- Closes a hat-shaped beam from below, inside the foam deck of a practice scooter, so that beam and panel act as one box.
- Datum: the beam's flat underside, z = 0, on the stem's axis; x forward.
- Beam: black PA6-GF30. Outline: radius 50 at x = 0, radius 18 at x = −335, joined by tangents. Brim, webs and ribs all end at z = 0. Two round cores, 9.5 mm across and 12 mm deep, lie at y = ±28.05.
- Foot plug: turns on this part's upper face within 38 mm of diameter, pressing with up to 400 N.
- Foam below: takes 1,400 N in all and must not be cut.
- Twist of 64 Nm sends a shear flow of about 23 N/mm round the box.
- Sealed in, but humid. Yearly need: 30,000.

To act as one box, the joint must run along the brim and every web, and a screwed panel would slip between its screws. I make the sole of the same PA6-GF30 but undyed. A laser then shines through it and melts the black beam behind, without a bead that would hold the faces apart.

It is a flat injection moulding, 2.5 mm thick: thin enough for the laser, and 23 / 2.5 = 9 MPa in shear. The weld itself has to be proven on samples. The outline matches the beam's, so the whole underside, about 26,000 mm², bears on the foam with 0.05 MPa. A 1 mm radius round the lower edge keeps it from cutting in.

Two hollow pegs, 9.2 mm across and 2 mm high, drop into the beam's cores with 0.3 mm of play and hold the nose in place during welding. They don't hold the tail: it can still swing 0.15 / 28 × 335 = 1.8 mm to either side, so the welding fixture must line it up with the beam's outline. Between the pegs the face stays plain, as the floor on which the foot plug turns.

CAD program (CadQuery, mm):

```python
"""Anchor sole. Closes the beam and the foot plug's socket from below, and bears on the foam with its whole flat face.

Heights count from the deck's underside: the beam's underside, z = 0 in the brief, lies at SOCKET_Z = 10.5 here.
"""

from math import asin, cos, sin
import cadquery as cq

WALL = 3
EDGE = 1
STEM_D = 31.75
STEM_FOOT = 13.5
SOCKET_PLAY = 0.45
SOCKET_Z, JOURNAL_R = STEM_FOOT - WALL, STEM_D / 2 + WALL
SOCKET_R = JOURNAL_R + SOCKET_PLAY / 2
SKIN, PLATE_L, SOLE_R, SOLE_TAIL_R = 2.5, 335, 50, 18  # PLATE_L: from the stem to the centre of the round tail
PLATE_Z = SOCKET_Z - SKIN
BOSS_R = 37
INSERT_CORE_D = 9.5
CORE_Y, PEG_H, PEG_WALL, PEG_PLAY = (SOCKET_R + BOSS_R) / 2, 2, 1.5, 0.3  # the sole's pegs locate in the beam's two round cores


def teardrop(plane, nose_r, tail_r, length):
    """A round nose about the origin and a smaller round tail toward -X, joined by straight flanks."""
    flank = asin((nose_r - tail_r) / length)
    nose_x, nose_y = -nose_r * sin(flank), nose_r * cos(flank)
    tail_x, tail_y = -length - tail_r * sin(flank), tail_r * cos(flank)
    return (
        plane.moveTo(nose_x, -nose_y)
        .threePointArc((nose_r, 0), (nose_x, nose_y))
        .lineTo(tail_x, tail_y)
        .threePointArc((-length - tail_r, 0), (tail_x, -tail_y))
        .close()
    )


sole = (
    teardrop(cq.Workplane("XY", origin=(0, 0, PLATE_Z)), SOLE_R, SOLE_TAIL_R, PLATE_L)
    .extrude(SKIN)
    .faces("<Z")
    .edges()
    .fillet(EDGE)
)

pegs = (
    cq.Workplane("XY", origin=(0, 0, SOCKET_Z))
    .pushPoints([(0, CORE_Y), (0, -CORE_Y)])
    .circle((INSERT_CORE_D - PEG_PLAY) / 2)
    .circle((INSERT_CORE_D - PEG_PLAY) / 2 - PEG_WALL)
    .extrude(PEG_H)
)

result = sole.union(pegs)
```
